A child turns the head of a toy robot by hand, 30 degrees each way, and it should stay there. This piece joins head and torso; 100,000 a year, with no side cores in its mould.

Heights are from the torso's top, the rest from the head's axis.
- Torso: two halves that close from the sides round a slot 11.2 wide, from 15.5 ahead to 8.2 behind, through a wall 3.2 thick.
- Head: two halves that close from front and back. Its floor, at 5.8 to 9.0, has a 9.2 mm hole.
- Stops in the head: 7.4 to 9.6 to each side, with faces 7.4 ahead and behind, up to 12.4.
- A foam pad 3 thick hangs from a shelf at 14.6.
- Load: 30 N down on the head.

Both neighbours close round this piece, so it needs no screws. Two legs go down through the torso's slot and hook outward under its wall. Above, a 9 mm post turns in the head's hole, and an 11.2 mm collar keeps the head on.

The collar's top at 12.4 squeezes the foam from 3 to 2.2 mm, and that friction holds the pose. Two lugs reach 11 mm to each side and are 4.4 thick; their corners meet the head's stops at 30 degrees.

Between legs and post lies a plate 33 mm wide, its top 0.3 mm under the head. A push of 30 N closes that gap and goes mostly into the plate, not through the foam.

It is moulded in ABS lying on its back. Hooks, collar and lugs then all lie along the parting plane and need no side cores. Pockets from front and back core out the post's middle and leave a 2.4 mm web there.

The model, in build123d:

```python
"""Neck. Its two legs hook under the torso's top. The head turns on its post; the lugs of the collar end the turn.

Drawn as it lies in its mould: u to the side and w ahead, both from the head's axis, and v up from the ground.
The torso's top, from which the brief measures, is at v = 137.4, 0.1 above TORSO_TOP.
"""

import math
from build123d import *

DRAFT = 0.6
TORSO = [(-20, 73.5, 1), (14.8, 73.5, 1), (14.8, 129.2, 2), (6, 137.3, 2), (-25.8, 137.3, 4), (-25.8, 77.5, 1.5)]
TORSO_TOP = TORSO[3][1]
NECK_X, NECK_Y, NECK_Z, NECK_LEG = 16.5, (-19.3, 6.5), (139, 142.9), 6.9
NECK_SHANK, NECK_POST, NECK_COLLAR, COLLAR_Z, NECK_LUG = 5.5, 9, 11.2, (146.6, 149.8), 11
NECK_LUG_WIDTH = 4.4
HEAD_Y = -4


def outline(corners, inset=0.0):
    """A face through corners (u, v) or (u, v, radius), anticlockwise, with its edges moved in by inset (one number, or one for each edge)."""
    count = len(corners)
    moves = inset if isinstance(inset, (list, tuple)) else [inset] * count
    points = [Vector(*c[:2]) for c in corners]
    ways = [(points[(k + 1) % count] - points[k]).normalized() for k in range(count)]
    ends = []
    for k, corner in enumerate(corners):
        a, b = ways[k - 1], ways[k]
        sine = a.cross(b).Z
        point = points[k] + (b * moves[k - 1] - a * moves[k]) / sine
        radius = max(corner[2] - math.copysign(min(moves[k - 1], moves[k]), sine) * (min(moves[k - 1], moves[k]) > 0), 0.4) if corner[2:] and corner[2] else 0
        half = math.acos(a.dot(b)) / 2
        middle = point + (b - a).normalized() * radius * (1 / math.cos(half) - 1)
        ends.append((point - a * radius * math.tan(half), middle, point + b * radius * math.tan(half), radius))
    edges = []
    for k, (first, middle, last, radius) in enumerate(ends):
        edges += [Edge.make_three_point_arc(first, middle, last)] if radius else []
        edges.append(Edge.make_line(last, ends[(k + 1) % count][0]))
    return Face(Wire(edges))


def rect(u0, u1, v0, v1, radius=0):
    return outline([(u0, v0, radius), (u1, v0, radius), (u1, v1, radius), (u0, v1, radius)])


def polygon(points):
    return Face(Wire.make_polygon([tuple(p) for p in points]))


def prism(face, w0, w1, lean=DRAFT):
    """The face extruded from w0 to w1, narrowing by the draft."""
    solid = Solid.extrude(Pos(0, 0, w0) * face, (0, 0, w1 - w0))
    walls = [f for f in solid.faces() if abs(f.normal_at().Z) < 0.5]
    return solid.draft(walls, Plane((0, 0, w0), z_dir=(0, 0, w1 - w0)), lean) if lean else solid


def across(face, plane, start, end):
    """A profile on that plane, extruded square to the pull."""
    return plane * prism(face, start, end, 0)


def lying(profile, angle=360):
    """A profile of (u, radius) turned about u."""
    return Solid.revolve(profile if isinstance(profile, Face) else polygon(profile), angle, Axis.X)


def cut(*shapes):
    for shape in shapes:
        add(shape, mode=Mode.SUBTRACT)


def both_ways(face, depth, web=0.0):
    """Steel that comes in from above and below, and leaves a web or meets in the middle."""
    return [prism(face, s * web / 2, s * depth, -1) for s in (1, -1)]


front, back, under = HEAD_Y - NECK_Y[0], HEAD_Y - NECK_Y[1], TORSO_TOP - 3.1 - 0.15
seat, inner = TORSO_TOP + 0.12, 2.2
leg = [(inner, under - 1.6), (NECK_SHANK + 2.9, under - 1.6), (NECK_SHANK + 2.9, under), (NECK_SHANK, under), (NECK_SHANK, seat), (NECK_LEG, seat), (NECK_LEG, NECK_Z[0] + 1), (inner, NECK_Z[0] + 1)]
low, high = COLLAR_Z
with BuildPart() as part:
    plan = across(rect(-NECK_X - 0.01, NECK_X + 0.01, back, front - 0.3, 4), Plane.XZ, -150, -130)
    add([prism(rect(-NECK_X, NECK_X, *NECK_Z), 0, end) & plan for end in (front, back)])
    for side in (1, -1):
        add([prism(polygon((side * u, v) for u, v in leg), 0, end) for end in (front, back + 2.5)])
        cut(prism(rect(*sorted((side * 3.3, side * 6)), seat + 1.2, NECK_Z[1] - 1.1), back - 0.5, front - 2))
    add(Rot(0, 0, 90) * lying([(NECK_Z[1] - 1, 0), (NECK_Z[1] - 1, NECK_POST / 2), (low - 0.1, NECK_POST / 2), (low, NECK_COLLAR / 2), (high - 0.1, NECK_COLLAR / 2), (high + 0.1, 0)]))
    add([prism(rect(-NECK_LUG, NECK_LUG, low + 0.1, high - 0.2), 0, s * NECK_LUG_WIDTH / 2, 1) for s in (1, -1)])
    cut(both_ways(rect(-1.2, 1.2, NECK_Z[1] + 0.2, low + 1.2, 0.5), 8, 2.4))

result = part.part
```
